- Job: a separating layer between the aluminium foot of a force sensor and a bare plywood base.
- Datum: sensor axis, on top of the plywood.
- Sensor foot: 76 mm across. It bears outside a 48 mm recess, on three lands; the reliefs between them are 16 mm wide and lie at 30°, 150° and 270°.
- Six M8 screws pass through on a 60 mm circle, at 0°, 60° and so on. Their tips end 9.8 mm above the datum, and at least 7.5 mm must be left in the sensor's thread.
- Two 5 mm dowels pass at 30° and 150° on the same circle. They stand 6 mm out of the sensor and must reach the wood, which locates them.
- Load: 1240 N from each screw, all in squeeze. A forearm strapped on above the sensor adds up to 150 N, 130 mm from the axis.
- Indoors, wiped with a damp cloth. Five needed yearly.

The piece is only squeezed, so a flat sheet will do. The six screws press with 7440 N in all, which averages under 5 MPa on the bearing area; the arm adds about 1 MPa at the rim. Acetal carries that and takes up little water when the rig is wiped.

The screw length limits the thickness to 2.3 mm. I use 2 mm sheet, which leaves 7.8 mm in the sensor's thread and 4 mm of each dowel in the wood. The outline matches the sensor's 76 mm foot.

All holes are plain, so a laser cuts the whole piece in one go. The screws get 9 mm holes. The dowels get 5.1 mm, free enough that the wood alone locates them.

The part in FreeCAD (millimetres):

```python
"""Lower disc."""

import math
import FreeCAD as App
import Part
from FreeCAD import Vector

DISC_D, DISC_T = 76, 2  # only squeezed: about 5 MPa by the screws, and 1 MPa more by the arm
DOWEL_SLIP_HOLE = 5.1
BOLT_R = 30
BOLT_COUNT = 6
BOLT_CLEAR = 9
LOWER_DOWELS = (30, 150)
BOLT_ANGLES = [360 * k / BOLT_COUNT for k in range(BOLT_COUNT)]


def polar(r, angle):
    return r * math.cos(math.radians(angle)), r * math.sin(math.radians(angle))


def hole(x, y, d):
    return Part.makeCylinder(d / 2, DISC_T + 2, Vector(x, y, -1))


bolts = [hole(*polar(BOLT_R, a), BOLT_CLEAR) for a in BOLT_ANGLES]
dowels = [hole(*polar(BOLT_R, a), DOWEL_SLIP_HOLE) for a in LOWER_DOWELS]

disc = Part.makeCylinder(DISC_D / 2, DISC_T)
disc = disc.cut(bolts + dowels)

result = disc
Part.show(result)
```
